A 12.5 kg drone lands on two sprung side legs and a tail skid, and this is one of the side legs; 300 are needed a year. It is held against a flat, level seat under the belly, 43 mm fore and aft, which ends 60.5 mm from the centre line; the other leg uses the seat's other half. The seat has three M4 through bolts, one 14 mm from the centre line and two at 46 mm, 13 mm fore and aft of it. The foot must stand 113 mm below the seat and about 145 mm out. A landing at 1 m/s pushes it up with 207 N, often with some drift, on wet grass or gravel.

The leg has to give under the landing and come back, in one thin piece. I cut a tapered blank from 2 mm spring steel on the laser, bend it at knee and ankle, then harden it, temper it to 48 HRC and paint it against rust.

The blade slopes at 58 degrees. It is 30 mm wide at the knee, where bending is greatest, and 18 mm at the foot. With a lever of 85 mm, the knee sees 207 × 85 / (30 × 2² / 6) = 880 MPa from the upward push alone. Drift toward the other leg drags the foot outward as well: at a friction of 0.3, as on wet grass, that is 62 N at 113 mm, and the knee sees (207 × 85 + 62 × 113) / 20 = 1230 MPa. At 48 HRC the steel yields at about 1400 MPa, so it takes this without a set. A foot that catches in gravel and is dragged with more than about 92 N can stay bent, and the leg must then be changed. Both bends have an inside radius of 8 mm, four times the thickness, so they don't crack.

The tab widens to 42 mm round the two outer bolts, which leaves steel beside their 4.5 mm holes and uses nearly the seat's full width there. It starts 6 mm from the centre line, clear of the opposite leg. A flat toe 12 mm long, with rounded corners, spreads the load on soft ground.

The part in CadQuery (millimetres):

```python
"""Leg."""

import math
import cadquery as cq

LEG_SCREWS = [(14, 0), (46, 13), (46, -13)]
LEG_TAB = [(6, 9), (38, 21), (50, 21), (58, 15)]  # half outline of what lies on the seat
LEG_THICK, LEG_ROOT, LEG_FOOT, LEG_BEND, LEG_SPLAY = 2, 30, 18, 8, 58
LEG_KNEE, LEG_DROP, LEG_TOE, LEG_CORNER, LEG_HOLE = 60, 113.3, 12, 5, 4.5


def leg_tab():
    edge = [*LEG_TAB, (LEG_KNEE, LEG_ROOT / 2)]
    return (
        cq.Workplane("XY")
        .polyline([(x, -y) for x, y in edge] + edge[::-1])
        .close()
        .extrude(-LEG_THICK)
        .edges("|Z and (not >X)")
        .fillet(LEG_CORNER)
        .faces(">Z")
        .workplane(origin=(0, 0, 0))
        .pushPoints(LEG_SCREWS)
        .hole(LEG_HOLE)
    )


def leg_blade():
    """Length of the leg's straight part."""
    splay = math.radians(LEG_SPLAY)
    return (LEG_DROP - LEG_THICK - (2 * LEG_BEND + LEG_THICK) * (1 - math.cos(splay))) / math.sin(splay)


def bend(center, width, height):
    """Bend about the Y line through center, from a strip centred at height above it."""
    return (
        cq.Workplane("YZ", origin=center)
        .center(0, height)
        .rect(width, LEG_THICK)
        .revolve(LEG_SPLAY, (0, -height, 0), (1, -height, 0))
    )


splay = math.radians(LEG_SPLAY)
knee = cq.Vector(LEG_KNEE, 0, -LEG_THICK - LEG_BEND)
shin = cq.Plane(
    origin=knee,
    xDir=(math.cos(splay), 0, -math.sin(splay)),
    normal=(math.sin(splay), 0, math.cos(splay)),
)
ankle = shin.toWorldCoords((leg_blade(), 0, 2 * LEG_BEND + LEG_THICK))

blade = (
    cq.Workplane(shin)
    .workplane(offset=LEG_BEND)
    .polyline([
        (0, -LEG_ROOT / 2),
        (leg_blade(), -LEG_FOOT / 2),
        (leg_blade(), LEG_FOOT / 2),
        (0, LEG_ROOT / 2),
    ])
    .close()
    .extrude(LEG_THICK)
)
foot = (
    cq.Workplane("XY", origin=(ankle.x + LEG_TOE / 2, 0, -LEG_DROP))
    .rect(LEG_TOE, LEG_FOOT)
    .extrude(LEG_THICK)
    .edges("|Z and >X")
    .fillet(LEG_CORNER)
)

result = (
    leg_tab()
    .union(bend(knee, LEG_ROOT, LEG_BEND + LEG_THICK / 2))
    .union(blade)
    .union(bend(ankle, LEG_FOOT, -LEG_BEND - LEG_THICK / 2))
    .union(foot)
)
```
